The therapist runs a gait trainer from a small desk on its column. The desk's top has a flat part for typing and a slope of 38° for a touch screen.

Datum: the line where flat and slope meet, and the inner face of an upright steel cheek along one side.
- The cheek carries only the slope. A 40 mm square tube, 205 mm long from the cheek, crosses under the slope, centred 90 mm up it. Both are steel and can be welded.
- Touch screen, 266 mm wide, 1.4 kg: M4 threads 55 and 155 mm up the slope.
- Computer under the flat, 165 × 265 mm, 3.5 kg: M4 threads 25 and 155 mm out.
- Both are centred 135 mm from the cheek; their threads lie 50 and 100 mm to each side.
- Keyboard on the flat, 110 × 260 mm.
- The column stands 185 mm behind the datum line.
- 300 N on any corner.
- 100 a year.

Flat and slope are one piece of 4.76 mm S235, laser-cut with its holes and bent once by 38°. It is welded to the cheek and the tube, and only then are they powder-coated, as one. Two plates would need a weld just where the load is highest: the flat hangs on the bend alone. With 300 N on its outer edge, 175 mm out, the bend sees 300 × 175 / 1,022 = 51 MPa on average, and more near the cheek.

The width of 271 mm covers the screen and the computer. The flat's 175 mm just covers the computer below it and leaves room round the keyboard. The slope is 185 mm long, enough for the upper screws at 155 mm; the end of the screen may stand over. It ends 36 mm short of the column.

The flat's two outer corners have a radius of 10 mm, as whoever walks into square ones can get hurt. The rounded flat still covers the computer. For the same reason all the shelf's free edges are rounded to 1 mm after cutting, before it is bent; the model leaves this small rounding out.

All eight holes are 5 mm for M4 screws. A loaded corner will still sink visibly, which is to be tested.

The model, in build123d:

```python
"""Desk shelf. The datum line lies at x = -430, z = 0, on the upper face; the slope rises from it toward +x.
The cheek's inner face is at y = -205.65."""

from math import acos, cos, radians, sin, tan
from build123d import *

def polar(r, angle, centre=(0, 0)):
    return centre[0] + r * cos(radians(angle)), centre[1] + r * sin(radians(angle))


def grid(us, vs):
    return [(u, v) for u in us for v in vs]


PLATE5 = 4.76
PLATE6 = 6.35
COLUMN_HALF = 205
WALL_Y = PLATE6 - COLUMN_HALF
DESK_KEY = (16, 50, 7)
DESK_BEND = -430
DESK_SLOPE = 38
DESK_Y = (WALL_Y - DESK_KEY[2], 65)
DESK_MIDDLE = sum(DESK_Y) / 2
COMPUTER_SCREWS, MONITOR_SCREWS = grid((-585, -455), (DESK_MIDDLE - 100, DESK_MIDDLE + 100)), grid((55, 155), (-50, 50))  # VESA 100, M4


def outline(*corners):
    """A sketch through corners (u, v) or (u, v, radius)."""
    points, runs = [Vector(c[0], c[1]) for c in corners], []
    for k, corner in enumerate(corners):
        here = points[k]
        if len(corner) < 3 or not corner[2]:
            runs.append([here])
            continue
        back, on = (points[k - 1] - here).normalized(), (points[(k + 1) % len(points)] - here).normalized()
        half = acos(back.dot(on)) / 2
        leg = corner[2] / tan(half)
        runs.append([here + back * leg, here + (back + on).normalized() * corner[2] * (1 / sin(half) - 1), here + on * leg])
    edges = []
    for run, following in zip(runs, runs[1:] + runs[:1]):
        if len(run) == 3:
            edges.append(Edge.make_three_point_arc(*run))
        if (run[-1] - following[0]).length > 1e-5:
            edges.append(Edge.make_line(run[-1], following[0]))
    return Face(Wire(edges))


def disc(d, centre=(0, 0)):
    return Face(Wire.make_circle(d / 2, Plane((*centre, 0))))


def folded(t, *corners):
    """The section of a bent sheet: one face runs through the corners (u, v, inner radius), the sheet lies to its left."""
    points = [Vector(c[0], c[1]) for c in corners]
    ways = [(b - a).normalized() for a, b in zip(points, points[1:])]
    near, far = [], []
    for corner, point, before, after in zip(corners, points, ways[:1] + ways, ways + ways[-1:]):
        across = point + Vector(0, 0, 1).cross(before + after) * (t / (1 + before.dot(after)))
        radii = (0, 0) if len(corner) < 3 else (corner[2] + t, corner[2]) if before.cross(after).Z > 0 else (corner[2], corner[2] + t)
        near.append((point.X, point.Y, radii[0]))
        far.append((across.X, across.Y, radii[1]))
    return outline(*near, *far[::-1])


def laid(axis, sketch, level):
    """The sketch across an axis: u and v are the two other axes in the order x, y, z."""
    return {"x": Plane.YZ.offset(level), "y": Plane.XZ.offset(-level), "z": Plane.XY.offset(level)}[axis].location * sketch


def pad(axis, sketch, start, end, mode=Mode.ADD):
    sketches = sketch if isinstance(sketch, list) else [sketch]
    extrude([laid(axis, s, start) for s in sketches], end - start, dir=[float(axis == a) for a in "xyz"], mode=mode)


def pocket(axis, sketch, start, end):
    pad(axis, sketch, start, end, Mode.SUBTRACT)


def holes(axis, spots, d, start, end):
    pocket(axis, [disc(d, spot) for spot in spots], start, end)


def desk_slope():
    return Pos(DESK_BEND, DESK_MIDDLE) * Rot(0, -DESK_SLOPE, 0)


with BuildPart() as piece:
    pad("y", folded(PLATE5, polar(185, DESK_SLOPE, (DESK_BEND, 0)), (DESK_BEND, 0, 6), (-605, 0)), *DESK_Y)
    fillet(piece.edges().filter_by(Axis.Z).group_by(Axis.X)[0], 10)  # the flat's outer corners; free edges are also rounded to 1, not drawn
    holes("z", COMPUTER_SCREWS, 5, -PLATE5, 0)
    with Locations(*[desk_slope() * Pos(*spot) for spot in MONITOR_SCREWS]):
        Hole(2.5, 6)

result = piece.part
```
